- The inner half of a toy robot's right leg shell. It covers a swinging link and hangs over the foot like a trouser leg.
- Datum, in mm: x = 0 at the robot's middle, y = 0 at the body's seam (front positive), z = 0 at the floor.
- The outer half meets it at x 30 and has a screw boss at y -32.5, z 41.3.
- The link's inner face lies at x 24.5. It has 2.5 mm holes at y 4, z 56 and y 4, z 79. A 2.3 mm screw goes through the lower one into the outer half.
- Two hip barrels, up to 8 across, enter from the pelvis at z 96, y 4 and y -14. The pelvis's flank is at x 18.4. Two motor wires pass below the barrels, at y -4, z 88.2.
- A second link hangs from the rear barrel inside the shell, at y -15.4 to -9.4 and x 22.8 to 27.5, with a tongue forward to y -2.5 at z 64. As the leg swings, it slides up or down by 3 beside the first.
- The body's belt hangs over the thigh. Its lower edge rises from z 101 at x 19 to z 109 at x 30.
- The foot turns ±10 degrees against the leg, about y 4, z 30. Its instep is about 38 high. Its inner flank, beside the hem, reaches about x 11.
- The left leg passes on the other side; stay beyond x 5.
- Screws are driven from this side, out of sight.
- 100,000 a year; falls from 0.8 m.

The link carries the load, so this piece is a cover that must stay fixed to it and out of the way of everything that swings. White ABS, 1.8 mm thick, is moulded in one draw along x.

A boss meets the link's face at z 56, with a 5 mm well for the screw's head, so the screw clamps the link between the two halves. At z 79 a 2.3 mm peg enters the link's second hole and stops the shell from turning about the screw. A second well, at the calf, closes the seam where it is farthest from the link.

Above z 83.7 the half is cut open behind y 8.2, because both hip barrels enter there. A cheek in front hides the opening from the front. The hem hangs lowest near the middle and rises toward toe and heel, where the turning foot comes up highest.

Grooves along the seam take the other half's lip and keep the edges flush. The hem's edge leans by 3 degrees, where the mould's halves shut on each other. The knee disc and raised bands are styling.

The part in CadQuery (millimetres):

```python
"""Right leg inner. Here x = 0 is the leg's seam, 30 mm from the robot's middle; y and z are the brief's."""

import math
import cadquery as cq


def box(u0, u1, v0, v1):
    return [(u0, v0), (u1, v0), (u1, v1), (u0, v1)]


WALL = 1.8
DRAFT, BOSS_DRAFT, PIN_DRAFT, RIB_DRAFT = 1.5, 1, 0.7, 0.6
SHUT_OFF = 3  # the lean of a deep window's edge, where the mould's halves shut on each other
LEG_X = 30
LEG = [(4, -43, 18, 21.8, 28.3, 2.8), (20, -42, 18, 21, 28, 2.8), (31, -40, 17, 19.3, 26.8, 2.6), (38, -37.3, 16, 17.8, 23.8, 2.5), (46, -33, 14, 16.4, 20, 2.5), (54, -27.6, 11.8, 15, 15.8, 2.5),
       (61, -21, 10.3, 13.4, 12, 2.8), (64.5, -19.2, 10.2, 12.2, 10.7, 3), (69.5, -20.2, 11, 12.2, 10.6, 3), (74, -19.8, 11, 12, 10.8, 3), (78, -18.8, 10.5, 11.4, 11.3, 3.4), (85, -19.3, 11, 11, 11.6, 3.5),
       (95, -20, 11.7, 11, 12, 3.4), (100, -18.5, 10.7, 9, 9.3, 3.2), (103.6, -15, 8.5, 6, 5.7, 2.8), (105.4, -10, 4, 1.5, 1.4, 2.4)]
HEM = [(-50, 40), (-39, 37.6), (-34, 33.9), (-26.9, 23.4), (-25.5, 19.9), (-19.8, 14.9), (-16.9, 8.5), (-6.4, 8.5), (-3.3, 12.4), (2.3, 27.3), (7.5, 37.4), (12.8, 42.8), (26, 46), (26, -5), (-50, -5)]
HEM_TIP = 12.3
HEM_NOTCH = [(-50, 41.8), (-38.2, 39.3), (-33.4, 35.2), (-30, 25), (-50, 25)]  # under the calf's strip
THIGH_OPENING_Z, THIGH_CHEEK = 83.7, (8.2, 99)  # the cheek, in front of this y and up to this z, closes the opening's far end
CALF_PANEL = (0.7, [(-33, 55.5), (-28.5, 53.7), (-26, 49), (-22, 43.5), (-15, 39.5), (-6, 38.5), (4, 41), (12, 47), (20, 56), (20, 60), (-33, 60)])
HEM_PANEL = (0.5, [(-45, 42), (-33, 45.5), (-28, 39), (-22, 30), (-16, 24), (-4, 23.5), (6, 29), (28, 46), (28, 2), (-45, 2)])
KNEE_BAND = (0.5, box(-30, 30, 65.5, 74.5))
CALF_STRIP = (1.2, [(-48, 30), (-30, 30), (-26, 48.5), (-48, 48.5)], 10.3)
KNEE = (-4.5, 69.5)
KNEE_FACE = 15.5
CLEAR_D = 2.5
WELL_D = 5
FLOOR = 1.6
WELL_BOSS_D = 7.4
LEG_SCREW = ((-32.5, 41.3), 3.4)
LIP, LIP_HEIGHT, LIP_PLAY = (1.1, 1.7), 1.2, 0.1
FRONT_Y = 4
STEM_X = (24.5, 27.5)
LINK_SCREW_Z = 56
LINK_PEG_Z = 79
PEG_D = 2.4


def running(steps):
    """The running total of the steps, from 0."""
    run = [0]
    for step in steps:
        run.append(run[-1] + step)
    return run


def passed(run, s):
    """How many of the rising values lie at or below s."""
    return sum(value <= s for value in run)


def spread(rows, count):
    """Rows at even steps, on curves that pass through the given ones and never overshoot them."""
    steps = [math.hypot(b[0] - a[0], max(abs(v - u) for u, v in zip(a[1:5], b[1:5]))) for a, b in zip(rows, rows[1:])]
    rates = [[(v - u) / h for u, v in zip(a, b)] for a, b, h in zip(rows, rows[1:], steps)]
    slopes = [rates[0], *([2 * p * q / (p + q) if p * q > 0 else 0 for p, q in zip(a, b)] for a, b in zip(rates, rates[1:])), rates[-1]]
    run, out = running(steps), []
    for i in range(count):
        s = i * run[-1] / (count - 1)
        k = min(passed(run, s), len(steps)) - 1
        t, h = (s - run[k]) / steps[k], steps[k]
        out.append([(1 + 2 * t) * (1 - t) ** 2 * a + t * (1 - t) ** 2 * h * p + t * t * (3 - 2 * t) * b + t * t * (t - 1) * h * q for a, b, p, q in zip(rows[k], rows[k + 1], slopes[k], slopes[k + 1])])
    return out


def grown(rows, grow):
    """Rows of the body that lies that far outside (or, if negative, inside) the given one."""
    fine = spread(rows, 200)
    along, first, last = [r[0] for r in fine], fine[0][0], fine[-1][0]

    def row_at(s):
        k = min(max(passed(along, s), 1), len(fine) - 1)
        return [a + (b - a) * (s - along[k - 1]) / (along[k] - along[k - 1]) for a, b in zip(fine[k - 1], fine[k])]

    out, pick = [], max if grow > 0 else min
    for r in fine[::3] + fine[-1:]:
        s = first - grow + (r[0] - first) * (last - first + 2 * grow) / (last - first)
        near = [(row_at(s + grow * math.sin(t)), grow * math.cos(t)) for t in (math.radians(a) for a in range(-90, 91, 3)) if first - 1e-6 <= s + grow * math.sin(t) <= last + 1e-6]
        low, high, *depths = (pick(way * row[i] + step for row, step in near) for i, way in ((1, -1), (2, 1), (3, 1), (4, 1)))
        spare = max(0.8 - low - high, 0) / 2
        out.append((s, -low - spare, high + spare, *(max(d, 0.4) for d in depths), r[5]))
    return out


def arch(z, low, high, depth, power, slope, past):
    """Half a section: from high to low across the parting, leaning in by the draft. Power 2 is an ellipse, 4 nearly square."""
    middle, half = (low + high) / 2, (high - low) / 2
    lean = min(slope * depth, 0.6 * half)
    turns = [k * math.pi / 200 for k in range(201)]
    rise = [math.sin(t) ** (2 / power) if 0 < k < 200 else 0 for k, t in enumerate(turns)]
    fine = [(past - (depth + past) * r, middle + (half - lean * r) * math.copysign(abs(math.cos(t)) ** (2 / power), math.cos(t)), z) for t, r in zip(turns, rise)]
    run = running(map(math.dist, fine, fine[1:]))
    spots = [(passed(run, d) - 1, d) for d in (run[-1] * k / 16 for k in range(1, 16))]
    points = [fine[0], *(tuple(a + (b - a) * (d - run[i]) / (run[i + 1] - run[i]) for a, b in zip(fine[i], fine[i + 1])) for i, d in spots), fine[-1]]
    ways = [cq.Vector(-way * depth, -lean, 0).normalized() * (run[-1] / 16) for way in (1, -1)]
    return cq.Edge.makeSpline([cq.Vector(*p) for p in points], ways, parameters=list(range(17)), scale=False)


def body(rows, grow=0.0, past=0.0):
    """The inner half of a smooth solid, grown or shrunk all round. A room reaches past the parting."""
    rows = spread(grown(rows, grow) if grow else rows, 36)
    wires = []
    for k, (z, low, high, depth, _, power) in enumerate(rows):
        a, b = rows[max(k - 1, 0)], rows[min(k + 1, len(rows) - 1)]
        slope = math.tan(math.radians(2)) * min(math.hypot(1, max(abs(b[1] - a[1]), abs(b[2] - a[2])) / (b[0] - a[0])), 4)
        edge = arch(z, low, high, depth, power, slope, past)
        wires.append(cq.Wire.assembleEdges([edge, cq.Edge.makeLine(edge.endPoint(), edge.startPoint())]))
    # true planes for the parting and the ends
    faces = [
        cq.Face.makeFromWires(face.outerWire()) if face.geomType() == "PLANE" or abs(face.Center().x - past) < 1e-3 else face
        for face in cq.Solid.makeLoft(wires).Faces()
    ]
    return cq.Workplane(obj=cq.Solid.makeSolid(cq.Shell.makeShell(faces)))


def inset(outline, by):
    """The outline with each side moved inward."""
    turn = math.copysign(1, sum(a[0] * b[1] - a[1] * b[0] for a, b in zip(outline, outline[1:] + outline[:1])))
    out = []
    for a, b, c in zip(outline[-1:] + outline, outline, outline[1:] + outline[:1]):
        m, n = (cq.Vector(p[1] - q[1], q[0] - p[0], 0).normalized() * turn for p, q in ((a, b), (b, c)))
        step = (m + n) * (by / (1 + m.dot(n)))
        out.append((b[0] + step.x, b[1] + step.y))
    return out


def drafted(outline, root, tip, angle=RIB_DRAFT, true_at=None):
    """A block along x that narrows by the draft from root to tip; the (y, z) outline is its true size at the root, or at the level named."""
    rate = math.tan(math.radians(angle)) * math.copysign(1, tip - root)
    true_at = root if true_at is None else true_at
    foot, top = ([(x, *p) for p in inset(outline, rate * (x - true_at))] for x in (root, tip))
    sides = zip(foot, foot[1:] + foot[:1], top[1:] + top[:1], top)
    faces = [cq.Face.makeFromWires(cq.Wire.makePolygon([cq.Vector(*p) for p in loop], close=True)) for loop in (foot, top, *sides)]
    return cq.Workplane(obj=cq.Solid.makeSolid(cq.Shell.makeShell(faces)))


def ring(r, count, start=0):
    return [(r * math.cos(math.radians(start + 360 * k / count)), r * math.sin(math.radians(start + 360 * k / count))) for k in range(count)]


def post(at, root, tip, d, angle=BOSS_DRAFT):
    """A round boss or core pin along x, d across at its tip and wider by the draft at its root."""
    height = abs(tip - root)
    cone = cq.Solid.makeCone(d / 2 + height * math.tan(math.radians(angle)), d / 2, height, cq.Vector(root, *at), cq.Vector(math.copysign(1, tip - root), 0, 0))
    return cq.Workplane(obj=cone)


def knee_disc():
    cog = [p for pair in zip(ring(4.9, 10, -8), ring(4.9, 10, 8), ring(3.9, 10, 12), ring(3.9, 10, 24)) for p in pair]
    at = lambda depth: cq.Workplane("YZ", origin=(-depth, *KNEE))
    disc = cq.Workplane(obj=cq.Solid.makeCone(7.8, 5.6, KNEE_FACE - 0.5 - 9.5, cq.Vector(-9.5, *KNEE), cq.Vector(-1, 0, 0)))
    return (
        disc.union(at(KNEE_FACE - 1).polyline(cog).close().extrude(-1))
        .cut(at(KNEE_FACE - 0.4).circle(4.4 / 2).extrude(-1.4))
        .union(at(KNEE_FACE - 1).circle(2.6 / 2).extrude(-1))
    )


def leg_skin():
    """The inner half of the right leg, about its seam."""
    skin = body(LEG)
    for height, outline in (CALF_PANEL, HEM_PANEL, KNEE_BAND):
        skin = skin.union(body(LEG, height).intersect(drafted(outline, 1, -33, DRAFT, true_at=-8)))
    height, outline, reach = CALF_STRIP
    skin = skin.union(body(LEG, height).intersect(drafted(outline, 1, -reach, DRAFT)))
    return skin.union(knee_disc())


def well_boss(at, seat, floor=FLOOR):
    return post(at, -34, floor - seat, WELL_BOSS_D)


def well(at, seat):
    clear_hole = post(at, 1, -(seat + 0.5), CLEAR_D, PIN_DRAFT)
    return post(at, -40, -seat, WELL_D).union(clear_hole)


def lip_groove(edge, start, end):
    """The groove that takes a stretch of the seam's lip, along the low (1) or high (2) edge of the leg."""
    play, curves = LIP_PLAY, []
    for depth in (LIP[0] - play, LIP[1] + 6 * play):
        fine = [r for r in spread(grown(LEG, -depth), 640) if start - 6 * play <= r[0] <= end + 6 * play]
        curves.append([(r[edge], r[0]) for r in (fine[round(k * (len(fine) - 1) / 12)] for k in range(13))])
    a, b = curves
    return (
        cq.Workplane("YZ", origin=(5 * play, 0, 0))
        .spline(a)
        .lineTo(*b[-1])
        .spline(b[-2::-1], includeCurrent=True)
        .close()
        .extrude(-(LIP_HEIGHT + 7 * play))
    )


def leg_half():
    """The inner half of the right leg, about its seam. The halves clamp the front link between their bosses."""
    peg, peg_face = (FRONT_Y, LINK_PEG_Z), STEM_X[0] - LEG_X
    screw, screw_seat = (FRONT_Y, LINK_SCREW_Z), LEG_X - STEM_X[0] + FLOOR
    calf, seat = LEG_SCREW

    knee_hollow = post(KNEE, -7, -(KNEE_FACE - 0.5 - WALL), 11.6 - 2 * WALL, 12)
    room = (
        body(LEG, -WALL, 1)
        .union(knee_hollow)
        .cut(post(peg, -20, peg_face, 3.8))
        .cut(post(peg, peg_face, peg_face + 2.8, PEG_D - 0.1, PIN_DRAFT))
        .cut(well_boss(calf, seat, seat + 2))
        .cut(well_boss(screw, screw_seat))
    )

    hem = drafted([(y, max(z, HEM_TIP) if z > 0 else z) for y, z in HEM], 4, -33, SHUT_OFF, true_at=0)
    hem_notch = drafted(HEM_NOTCH, 3, -(CALF_STRIP[2] - 0.4), SHUT_OFF, true_at=-4)
    thigh_opening = drafted(box(-40, THIGH_CHEEK[0], THIGH_OPENING_Z, 120), 4, -24, SHUT_OFF, true_at=-5)
    # The cheek's top falls away from the seam by the draft.
    above_cheek = drafted(box(-10, 30, THIGH_CHEEK[1], 120), -24, 4, true_at=0)

    return (
        leg_skin()
        .cut(room)
        .cut(hem)
        .cut(hem_notch)
        .cut(thigh_opening)
        .cut(above_cheek)
        .cut(lip_groove(1, 47, THIGH_OPENING_Z - 1.5))
        .cut(lip_groove(2, 46, THIGH_OPENING_Z - 1.5))
        .cut(well(calf, seat))
        .cut(well(screw, screw_seat))
    )


result = leg_half()
```
